- Sliding latch under a rail-mounted meter: it snaps behind the rail's lip, and a screwdriver draws it back.
- Datum: y from the rail's centre, z from the top of its lips. The lip's edge is at y = -17.5; the lip is 1 mm thick.
- It must reach 1.5 mm behind the lip and draw back 3.5 mm.
- The meter's channel is 16.4 mm wide and 5 mm deep. Two lips under it, 12.4 mm apart, carry the latch from y = -29 to -20, at z = -3.1.
- Spring: 3 mm across, 0.8 N/mm, pressed 3 mm when fitted to 12 mm. Its seat, 3 mm wide, fills y = -34 to -32.
- Stop: a 5.5 mm screw head at y = -39.5.
- The latch is fitted 9.5 mm forward of its place, then slid back.
- The meter ends at y = -45.
- The meter's floor lies between the latch and the live parts, but has an opening over each lip, 2.4 mm wide, from y = -29.4 to -19.6; a live bar runs above each, at z = 12.5.
- -20 to +40 °C; 10,000 yearly.

A latch that slides dry on plastic and on a steel edge suits acetal: low friction, and stiff enough at this size. It is injection moulded.

The nose reaches y = -16, 1.5 mm behind the lip, with a 0.1 mm gap under it. Its lower side is a ramp, so pressing the meter on pushes the latch back by itself. Drawn back 3.5 mm, the nose clears the lip by 2 mm.

Two wings make the 12 mm body 16 mm wide and run on the channel's lips. They are 11 mm long, so 7.5 mm still bears when the latch is drawn. At rest they also cover the openings in the meter's floor, but for slits of 0.2 to 0.4 mm. Drawn, they bare 1.9 mm of each opening's length under a live bar, so the supply must be unplugged before the latch is drawn.

The spring lies in a groove, 3.4 mm wide, and pushes with 0.8 x 3 = 2.4 N at rest and 0.8 x 6.5 = 5.2 N drawn. The groove runs on 11 mm behind the spring's seat, which lets the latch go in 9.5 mm forward. A 9 mm slot round the 5.5 mm screw head gives the 3.5 mm travel.

The tail stands 6 mm out of the meter, with a 7 x 2.4 mm eye for the screwdriver.

CAD program (OpenSCAD, mm):

```openscad
// Rail hook.

$fn = 96;

DRAFT = 0.5;
PLAY = 0.2;  // a side, between moulded pieces
TAPPING_HEAD = 5.5;
RAIL_W = 35;
HOOK_SLOT = 1.1;
HOOK_REACH = 1.5;
HOOK_W = 12;
HOOK_T = 4.6;
HOOK_TAIL = -51;
HOOK_TRAVEL = 3.5;
GUIDE_W = 2;
GUIDE_T = 2.9;
GUIDE_L = 9;
GUIDE_Y = -24.5;
HOOK_SPRING_D = 3;
HOOK_SPRING_L = 12;
SPRING_SEAT_Y = -32;
STOP_Y = -39.5;

eps = 0.01;

tip = HOOK_REACH - RAIL_W / 2;
root = -RAIL_W / 2;
groove_w = HOOK_SPRING_D + 2 * PLAY;

// A drafted block, sized at its wide end, going down from z = 0.
module block(width, length, depth, y = 0, radius = 0) {
    inset = depth * tan(DRAFT);
    translate([0, y, 0])
        mirror([0, 0, 1])
            if (radius > 0)
                hull()
                    for (sx = [-1, 1], sy = [-1, 1])
                        translate([sx * (width / 2 - radius), sy * (length / 2 - radius), 0])
                            cylinder(h = depth, r1 = radius, r2 = radius - inset);
            else
                linear_extrude(height = depth,
                               scale = [1 - 2 * inset / width, 1 - 2 * inset / length])
                    square([width, length], center = true);
}

// A YZ outline extruded to both sides of its plane.
module prism(width, outline) {
    rotate([90, 0, 90])
        linear_extrude(height = width, center = true)
            polygon(outline);
}

module hook() {
    difference() {
        union() {
            intersection() {
                prism(HOOK_W, [
                    [HOOK_TAIL, -0.1], [root, -0.1], [root, -HOOK_SLOT], [tip, -HOOK_SLOT],
                    [tip, -HOOK_SLOT - 0.6], [root, -HOOK_T], [HOOK_TAIL, -HOOK_T]
                ]);
                block(HOOK_W, -2 * HOOK_TAIL, HOOK_T + eps, radius = 2);
            }
            translate([-HOOK_W / 2 - GUIDE_W, GUIDE_Y - GUIDE_L / 2, -GUIDE_T])
                cube([HOOK_W + 2 * GUIDE_W, GUIDE_L + 2, GUIDE_T - 0.1]);
        }
        block(groove_w, 2 * HOOK_SPRING_L + 1, HOOK_SPRING_D + PLAY, y = SPRING_SEAT_Y - 0.5);
        block(7, 2.4, HOOK_T + eps, y = HOOK_TAIL + 3.2, radius = 0.5);  // eye for a screwdriver
        block(TAPPING_HEAD + 2 * PLAY, TAPPING_HEAD + HOOK_TRAVEL, HOOK_T + eps,
              y = STOP_Y + HOOK_TRAVEL / 2, radius = 2.9);
    }
}

hook();
```
